The rear wall of a robot's terminal box must come off as one wired unit, 150 a year, and keep carton dust out. The box's rear edge is 380 mm wide and 132 mm high, with a gasket and M5 threads at 0, ±90 and ±180 mm from the centre in two rows 116 mm apart, the lower one 6 mm above the box's underside, plus one midway up at each ±180 mm; the opening inside is 340 x 100 mm and begins 12 mm above the underside. The panel carries three M23 flange sockets (19.6 mm body, M3 screws on a 19.8 mm square), two M16 and four M12 cable glands, three 16 mm push buttons, two M20 battery holders, two M6 earth studs and, on its back, a 150 x 60 mm circuit board with M3 holes on 140 x 50 mm.

Many holes and one flat face call for laser-cut sheet. I take 3 mm 5052-H32: thick enough for six turns of M3 thread, so the sockets need no nuts inside.

Everything that a person touches or plugs in goes into the lower row: sockets, buttons and battery holders. The six glands stand in an upper row, 62 mm higher, three at each side. That leaves the upper middle free for the board, whose lower edge clears the holders' nuts by about 4 mm.

The board's standoffs and the earth studs are clinched into plain holes of 5.4 and 6 mm, so no screw passes through the panel there. Their holes and the M3 threads are drilled in a jig.

Twelve 6.6 mm holes take the M5 screws with room for the sheet's tolerance. The panel is as wide as the box and reaches 4 mm below its floor.

CAD program (build123d, mm):

```python
"""Connector panel. It closes the terminal box at the rear and carries the board, so that all is wired on the bench and comes off as one. The cells are changed from outside it.

As seen from inside the box, X runs to the right from the panel's middle and Y runs up from a level 98 mm below the box's underside.
Z = 0 is the outer face, and Z points into the box."""

from dataclasses import dataclass
from build123d import *

SHEET_HOLE = 6.6
PITCH = {3: 0.5, 4: 0.7, 5: 0.8, 6: 1.0, 8: 1.25, 10: 1.5, 12: 1.75}
TAP_DRILL = {3: 2.5, 4: 3.3, 5: 4.2, 6: 5, 8: 6.8, 10: 8.5, 12: 10.2}
CLEARANCE = {3: 3.4, 4: 4.5, 5: 5.5, 6: 6.6, 8: 9, 10: 11, 12: 13.5}
COUNTERBORE = {4: 8, 5: 10, 6: 11, 8: 15, 10: 18}
SUNK_HEAD = 2.24  # ISO 10642, times the thread
REAM_STOCK, REAM_RUNOUT = 0.2, 1.5
BASE_TOP = 210
MOUNT_THICK = 20
RIB_X = 180
RIB_THICK = 20
RIB_HEIGHT = 100
FLOOR_THICK = 12
SHEET = 3
BOARD_SIZE = (150, 60)
BOARD_Z = 176
STANDOFF_D = 5.4
PANEL_ROWS = (128, 190)
PANEL_APRON = 4
SIGNAL_X, ENABLE_X, HOLDER_X, POWER_X, BUTTON_X, SMALL_GLAND_X = 20, -20, 60, 100, 145, (128, 155)
SOCKET_PITCH, SOCKET_HOLE = 19.8, 20  # M23 flange socket
STUD = (6, 16)
STUD_AT = (125, 159)
HOLDER_THREAD = 20
Z = Vector(0, 0, 1)
MOUNT_TOP = BASE_TOP + MOUNT_THICK
RIB_BOTTOM = BASE_TOP - RIB_HEIGHT
BOX_WIDTH = 2 * RIB_X + RIB_THICK
FLOOR_UNDER = RIB_BOTTOM - FLOOR_THICK
MOUNT_MIDDLE, FLOOR_MIDDLE = BASE_TOP + MOUNT_THICK / 2, FLOOR_UNDER + FLOOR_THICK / 2


def corners(a, b):
    return [(a, b), (-a, b), (-a, -b), (a, -b)]


def at_z(points, z):
    return [(x, y, z) for x, y in points]


@dataclass
class Holes:
    """kind: tap, ream, drill (size is the diameter), counterbore or countersink (size is the screw's). out points out of the mouth."""

    kind: str
    size: float
    points: list
    out: Vector
    depth: float
    through: bool = True

    @property
    def sink(self):
        return self.size + 0.5 if self.kind == "counterbore" else 0

    @property
    def core(self):
        """The drill's diameter."""
        if self.kind in ("tap", "ream"):
            return TAP_DRILL[self.size] if self.kind == "tap" else round(self.size) - REAM_STOCK
        return self.size if self.kind == "drill" else CLEARANCE[self.size]

    @property
    def core_depth(self):
        if self.through or self.kind not in ("tap", "ream"):
            return self.depth
        return self.depth + (3 * PITCH[self.size] if self.kind == "tap" else REAM_RUNOUT)

    def mouths(self, below=0):
        return [Plane(Vector(p) - self.out * below, z_dir=self.out).location for p in self.points]

    def seats(self):
        return self.mouths(self.sink)

    def threads(self):
        return [{"male": False, "d": self.size, "pitch": PITCH[self.size], "from": list(p), "to": list(Vector(p) - self.out * self.depth)} for p in self.points]


def drill(*patterns):
    """Cuts hole patterns in the part that is being built."""
    down = dict(align=(Align.CENTER, Align.CENTER, Align.MAX), mode=Mode.SUBTRACT)
    for holes in patterns:
        with Locations(*holes.mouths()):
            if holes.kind in ("tap", "ream"):
                Cylinder(holes.size / 2, holes.depth, **down)
            if holes.kind not in ("tap", "ream") or not holes.through:
                Cylinder(holes.core / 2, holes.core_depth, **down)
            if holes.kind == "counterbore":
                Cylinder(COUNTERBORE[holes.size] / 2, holes.sink, **down)
            if holes.kind == "countersink":
                rim = SUNK_HEAD * holes.size / 2
                Cone(holes.core / 2, rim, rim - holes.core / 2, **down)


PANEL_BOLTS_X = (-RIB_X, -90, 0, 90, RIB_X)
RIB_REAR_Z = (FLOOR_MIDDLE + MOUNT_MIDDLE) / 2
BOARD_BOLTS = corners(BOARD_SIZE[0] / 2 - 5, BOARD_SIZE[1] / 2 - 5)
RIBS = (RIB_X, -RIB_X)
GLANDS_POWER = [(s * POWER_X, PANEL_ROWS[1]) for s in (1, -1)]
GLANDS_SMALL = [(s * x, PANEL_ROWS[1]) for s in (1, -1) for x in SMALL_GLAND_X]
BUTTONS = [(x, PANEL_ROWS[0]) for x in (BUTTON_X, -BUTTON_X, ENABLE_X)]  # right, left, enable
HOLDERS = [(s * HOLDER_X, PANEL_ROWS[0]) for s in (1, -1)]
STUDS = [(s * STUD_AT[0], STUD_AT[1]) for s in (1, -1)]
STANDOFFS = [(x, BOARD_Z + y) for x, y in BOARD_BOLTS]
SOCKETS = [(x, PANEL_ROWS[0]) for x in (POWER_X, -POWER_X, SIGNAL_X)]
SOCKET_BOLTS = corners(SOCKET_PITCH / 2, SOCKET_PITCH / 2)
PANEL_BOLTS = [(x, z) for x in PANEL_BOLTS_X for z in (FLOOR_MIDDLE, MOUNT_MIDDLE)] + [(x, RIB_REAR_Z) for x in RIBS]
PANEL_SCREWS = Holes("drill", SHEET_HOLE, at_z(PANEL_BOLTS, 0), -Z, SHEET)
PANEL_OPENINGS = [Holes("drill", d, at_z(points, 0), -Z, SHEET) for d, points in ((16.3, GLANDS_POWER + BUTTONS), (12.3, GLANDS_SMALL), (SOCKET_HOLE, SOCKETS), (HOLDER_THREAD + 0.3, HOLDERS))]
PANEL_CLINCH_HOLES = [Holes("drill", d, at_z(points, 0), -Z, SHEET) for d, points in ((STANDOFF_D, STANDOFFS), (STUD[0], STUDS))]
PANEL_THREADS = Holes("tap", 3, [(cx + x, cy + y, 0) for cx, cy in SOCKETS for x, y in SOCKET_BOLTS], -Z, SHEET)


def rounded_box(x0, x1, y0, y1, radius, plane=Plane.XY):
    with BuildSketch(plane) as box:
        with Locations(((x0 + x1) / 2, (y0 + y1) / 2)):
            RectangleRounded(x1 - x0, y1 - y0, radius)
    return box.sketch


def panel_outline(apron=PANEL_APRON):
    return rounded_box(-BOX_WIDTH / 2, BOX_WIDTH / 2, FLOOR_UNDER - apron, MOUNT_TOP - 1, SHEET)


def make_flat(outline, thick, *holes):
    with BuildPart() as flat:
        extrude(outline, thick, dir=Z)
        drill(*holes)
    return flat.part


result = make_flat(panel_outline(), SHEET, PANEL_SCREWS, *PANEL_OPENINGS, *PANEL_CLINCH_HOLES, PANEL_THREADS)
```
